Design the pinion between a servo and the shoulder gear of a climbing robot. Heights are from the face of the servo's horn.

- Drive: a printed hub on the horn, 30 mm across, whose socket is open from 3.6 to 8 mm. The socket can be shaped to suit the pinion.
- Mate: a gear of 20 teeth, module 2, 20°, profile shift +0.37, 31.5 mm away, with its face from 8.7 to 16.7 mm. Ratio 2:1.
- A plain bush with a 10 mm bore, from 21 to 27 mm, supports the outer end and should spare the servo's bearing.
- The horn has an M3 thread in its centre.
- A fixed plate and a thrust bearing lie beyond the gear, so the teeth must end by 16.5 mm.
- Torque 6 N m at stall, 63 rpm.
- Needed: 2 a year.

At stall the teeth carry 6 / 0.0105 = 571 N on 7.5 mm of shared face, about 100 MPa at the root. That calls for steel, and I take 42CrMo4.

The 2:1 ratio gives 10 teeth. A profile shift of 0.5 moves them out to suit the 31.5 mm centres and keeps their roots thick. The toothed length is 12.6 mm: the first 4.4 mm sit in the printed hub as a spline, so the teeth themselves take the drive and no key is needed.

Beyond them a 9.98 mm journal runs 5.5 mm deep in the bush. The bush is nearer to the mesh than the servo's bearing is, so it takes more than half of the tooth force. A 1 mm fillet eases the step where the journal bends most.

An M3 screw down the middle holds the pinion on the horn, with its head sunk inside the journal. Journal and tip circle are turned in one chucking before hobbing, so they run true to each other.

The model, in build123d:

```python
"""Shoulder pinion. Its teeth go on into the hub as a spline, and its journal takes most of the tooth force off the servo.

The origin is on the floor of the hub's socket, 3.6 mm above the horn's face, and z points away from the servo."""

from math import acos, cos, degrees, pi, radians, sin, tan
from build123d import *

GAP = 0.5  # between pieces that pass each other
EDGE_BREAK = 0.3
CLEARANCE = {2: 2.4, 2.5: 2.9, 2.6: 2.9, 3: 3.4, 4: 4.5}
COUNTERBORE = {2: 4.3, 2.5: 5, 2.6: 5.3, 3: 6, 4: 7.5}
MX_HORN_TOP = 3
LINK_IN = 32
THRUST_THICK = 4
SHIM = 0.3
LUG_FACE = THRUST_THICK / 2
DRIVE_WEB = 6
SHOULDER_MODULE, SHOULDER_TEETH, SHOULDER_SHIFT, SHOULDER_TIP = 2, (10, 20), (0.5, 0.37), 0.88  # shifted out to the centres, for thick roots
PINION_SEAT = 3.6
PINION_GRIP = 20
JOURNAL_D = 9.98
JOURNAL_BLEND = 1
UP, DOWN = (0, 0, 1), (0, 0, -1)
ON_BASE = (Align.CENTER, Align.CENTER, Align.MIN)
CUT = Mode.SUBTRACT


def polar(radius, angle):
    return (radius * cos(radians(angle)), radius * sin(radians(angle)))


def bosses(spots, way, d, length, mode=Mode.ADD):
    with Locations(*[Plane(spot, z_dir=way) for spot in spots]):
        Cylinder(d / 2, length, align=ON_BASE, mode=mode)


def holes(spots, way, d, depth):
    bosses(spots, way, d, depth, CUT)


def screw_holes(seats_at, way, size, grip, sink=0):
    """Clearance holes from the heads' seats along the screws, with counterbores behind the seats."""
    holes(seats_at, way, CLEARANCE[size], grip)
    if sink:
        holes(seats_at, -Vector(way), COUNTERBORE[size], sink)


def half_tooth(radius, module, teeth, shift, play, pressure=20):
    """Half the angle that an involute tooth takes up at a radius; play thins the tooth."""
    pitch, pressure = module * teeth / 2, radians(pressure)
    thick, angle = module * (pi / 2 + 2 * shift * tan(pressure)) - play, acos(min(pitch * cos(pressure) / radius, 1))
    return degrees(thick / (2 * pitch) + tan(pressure) - pressure - tan(angle) + angle)


def gear(module, teeth, shift=0.0, tip=1.0, root=1.25, play=0.1, turn=0.0, pressure=20):
    """Involute outline with its first tooth at the angle turn."""
    pitch = module * teeth / 2
    base, outer, inner = pitch * cos(radians(pressure)), pitch + module * (tip + shift), pitch - module * (root - shift)

    def half(radius):
        return half_tooth(radius, module, teeth, shift, play, pressure)

    start = max(base, inner)
    radii = [start + (outer - start) * (k / 4) ** 1.5 for k in range(5)]
    sides = []
    for k in range(teeth):
        middle, step = turn + 360 * k / teeth, 360 / teeth
        for side in (-1, 1):
            sides.append(Edge.make_spline([Vector(polar(r, middle + side * half(r))) for r in radii]))
            if inner < start:
                sides.append(Edge.make_line(*(polar(r, middle + side * half(start)) for r in (inner, start))))
        sides.append(Edge.make_three_point_arc(*(polar(outer, middle + side * half(outer)) for side in (-1, 0, 1))))
        sides.append(Edge.make_three_point_arc(*(polar(inner, middle + a) for a in (half(start), step / 2, step - half(start)))))
    face = Face(Wire(sides))
    return face if face.normal_at().Z > 0 else -face


SHOULDER_PINION_D, SHOULDER_WHEEL_D = (SHOULDER_MODULE * (teeth + 2 * (SHOULDER_TIP + shift)) for teeth, shift in zip(SHOULDER_TEETH, SHOULDER_SHIFT))
SHOULDER_PINION_LENGTH = LINK_IN - MX_HORN_TOP - PINION_SEAT - LUG_FACE - GAP
JOURNAL_LENGTH = DRIVE_WEB + THRUST_THICK + SHIM


def hobbed(outside, length, teeth):
    Cylinder(outside / 2, length, align=ON_BASE)
    chamfer(edges().filter_by(GeomType.CIRCLE), EDGE_BREAK)
    extrude(teeth, length, mode=Mode.INTERSECT)


width, grip = SHOULDER_PINION_LENGTH - JOURNAL_LENGTH, PINION_GRIP - PINION_SEAT
with BuildPart() as pinion:
    hobbed(SHOULDER_PINION_D, width, gear(SHOULDER_MODULE, SHOULDER_TEETH[0], SHOULDER_SHIFT[0], SHOULDER_TIP + 0.1))
    bosses([(0, 0, 0)], UP, JOURNAL_D, SHOULDER_PINION_LENGTH)
    rims = [e for e in pinion.edges().filter_by(GeomType.CIRCLE) if abs(2 * e.radius - JOURNAL_D) < 0.01]
    chamfer([e for e in rims if e.center().Z > width + 1], EDGE_BREAK)
    fillet([e for e in rims if abs(e.center().Z - width) < 0.01], JOURNAL_BLEND)
    screw_holes([(0, 0, grip)], DOWN, 3, grip, SHOULDER_PINION_LENGTH)

result = pinion.part
```
